This is the outer housing of a small key lock on a glass cabinet door; it is also what people pull the door by. Axial sizes start at its flat back, which lies on a 3 mm metal carrier, 30 × 32 mm.

- House a plug 9.9 mm thick, with its face at 24 mm. Its collar, 13 mm wide, lies from 4.3 to 6.1 mm.
- A lug on the collar, 7.8 mm in radius and 4.5 mm wide, must be stopped at both ends of a 90° turn.
- At both ends, five wafers 4 mm wide spring up to 1.5 mm out of the plug and must block it.
- Guide a bolt 28 × 19 mm, whose outer face lies at 4 mm, as it slides 7 mm out of one side.
- Fix to the carrier through two 3.3 mm holes, 5 mm from the axis away from the bolt's exit and 23 mm apart, countersunk at 90° to 4.7 mm on the carrier's far side.
- Withstand a 100 N pull.
- 10,000 a year.

One zinc die-casting, polished and chromed, serves as housing and handle. Only the 10 mm bore is reamed, because the plug needs a close running fit.

A 6 mm plate covers the carrier. From it rises an 18 mm knob with a rim of 18 mm and a waist of 14.5 mm, which gives fingers a hold. The waist leaves about 0.9 mm of metal behind the wafers' channels; this is the thinnest place. The two crossed channels are 4.8 mm wide and end 1.5 mm below the face, so they cannot be seen or reached from outside.

The back is cored for the bolt, the collar and a fan-shaped recess whose ends stop the lug.

Two studs are cast on and staked, which saves screws. Pulled at the knob, the case pries on its far edge, so the studs share 100 × 15 / 10 = 150 N, about 9 MPa.

The model, in CadQuery:

```python
"""Lock case."""

import cadquery as cq

EDGE_R, CORNER_R, DRAFT, CORE_DRAFT = 0.4, 1, 0.6, 2
PLAY = 0.2
SLACK = 0.3
JAW = 3
CLAMP_PITCH = 23
CASE_W, CASE_H, CASE_T = 30, 32, 6
KNOB_L, KNOB_ROOT, KNOB_WAIST, KNOB_D, KNOB_RIM = 18, 19, 14.5, 18, 1.5
BOLT_H, BOLT_T, RUNNER = 19, 2.5, 1.5
CASE_WALL = 1.5
POCKET_R = 0.6
BOLT_L = 28
RIVET_HOLE, RIVET_X, STAKE = 3.3, -5, 0.7
BORE, SPLINE_W, SPLINE_D = 10, 4.8, 12.9
COLLAR_D = 13
COLLAR_T = 1.8
LUG_R = 7.8
CRANK_D = 4.5
KEY_TURN = 90
PLUG_BACK = RUNNER + BOLT_T + SLACK
PLUG_FACE = CASE_T + KNOB_L
PLUG_SEAT = PLUG_BACK + COLLAR_T + PLAY / 2
CRANK_ANGLE = 90 + KEY_TURN / 2


def rivet():
    """A stud through the carrier under z = 0, staked until it fills its countersunk hole."""
    r = RIVET_HOLE / 2
    return (
        cq.Workplane("XZ")
        .polyline([(0, -JAW), (r + STAKE, -JAW), (r, STAKE - JAW), (r, 0), (0, 0)])
        .close()
        .revolve(360, (0, 0, 0), (0, 1, 0))
    )


def case_body():
    """The lock's plate, and the waisted knob that the door is pulled by."""
    rim = PLUG_FACE - KNOB_RIM
    plate = cq.Sketch().rect(CASE_W, CASE_H).vertices().fillet(CORNER_R).reset()
    knob = (
        cq.Workplane("XZ")
        .moveTo(KNOB_ROOT / 2, CASE_T)
        .threePointArc((KNOB_WAIST / 2, (CASE_T + rim) / 2), (KNOB_D / 2, rim))
        .lineTo(KNOB_D / 2, PLUG_FACE)
        .lineTo(0, PLUG_FACE)
        .lineTo(0, CASE_T)
        .close()
        .revolve(360, (0, 0, 0), (0, 1, 0))
        .faces("%CYLINDER")
        .edges("%CIRCLE")  # both edges of the rim
        .fillet(2 * EDGE_R)
    )
    return (
        cq.Workplane()
        .placeSketch(plate)
        .extrude(CASE_T, taper=CORE_DRAFT)
        .union(knob)
        .edges(cq.selectors.BoxSelector((-CASE_W, -CASE_H, CASE_T - PLAY), (CASE_W, CASE_H, CASE_T + PLAY)))
        .fillet(EDGE_R)
    )


def case_pockets():
    # the bolt's way, and coring on both sides of it
    core_y = (CASE_H + BOLT_H) / 4
    coring = (
        cq.Sketch()
        .push([(CASE_W - BOLT_L - PLAY - SLACK, 0)])
        .rect(CASE_W, BOLT_H + 2 * SLACK)
        .reset()
        .push([(0, -core_y), (0, core_y)])
        .rect(CASE_W - 2 * CASE_WALL, (CASE_H - BOLT_H) / 2 - 2 * CASE_WALL)
        .reset()
        .vertices()
        .fillet(POCKET_R)
        .reset()
        .push([(RIVET_X, -core_y), (RIVET_X, core_y)])
        .rect(RIVET_HOLE + PLAY, 3 * CASE_WALL, mode="s")
        .reset()
    )
    pockets = (
        cq.Workplane()
        .placeSketch(coring)
        .extrude(PLUG_BACK, taper=CORE_DRAFT)
        .edges(">Z")
        .fillet(EDGE_R)
    )

    # the collar's seat, with a fan whose ends stop the plug's lug
    fan = (
        cq.Workplane()
        .box(COLLAR_D, COLLAR_D, PLUG_SEAT, centered=False)
        .translate((-CRANK_D / 2, -CRANK_D / 2, 0))
        .rotate((0, 0, 0), (0, 0, 1), CRANK_ANGLE - KEY_TURN)
    )
    seat = (
        cq.Workplane()
        .circle(LUG_R + PLAY)
        .extrude(PLUG_SEAT)
        .intersect(fan)
        .union(cq.Workplane().circle(COLLAR_D / 2 + PLAY).extrude(PLUG_SEAT))
    )
    pockets = pockets.union(seat)

    for angle in (0, KEY_TURN):  # splines that the wafers spring into, unlocked and locked
        spline = cq.Sketch().rect(SPLINE_W, 2 * BORE, angle=angle).circle(SPLINE_D / 2, mode="i")
        pockets = pockets.union(
            cq.Workplane("XY", origin=(0, 0, PLUG_SEAT))
            .placeSketch(spline)
            .extrude(PLUG_FACE - CASE_WALL - PLUG_SEAT, taper=DRAFT)
        )
    return pockets


body, pockets, stud = case_body(), case_pockets(), rivet()
case = body.cut(pockets).cut(cq.Workplane().circle(BORE / 2).extrude(PLUG_FACE))
for y in (-CLAMP_PITCH / 2, CLAMP_PITCH / 2):  # staked in the carrier
    case = case.union(stud.translate((RIVET_X, y, 0)))

result = case
```
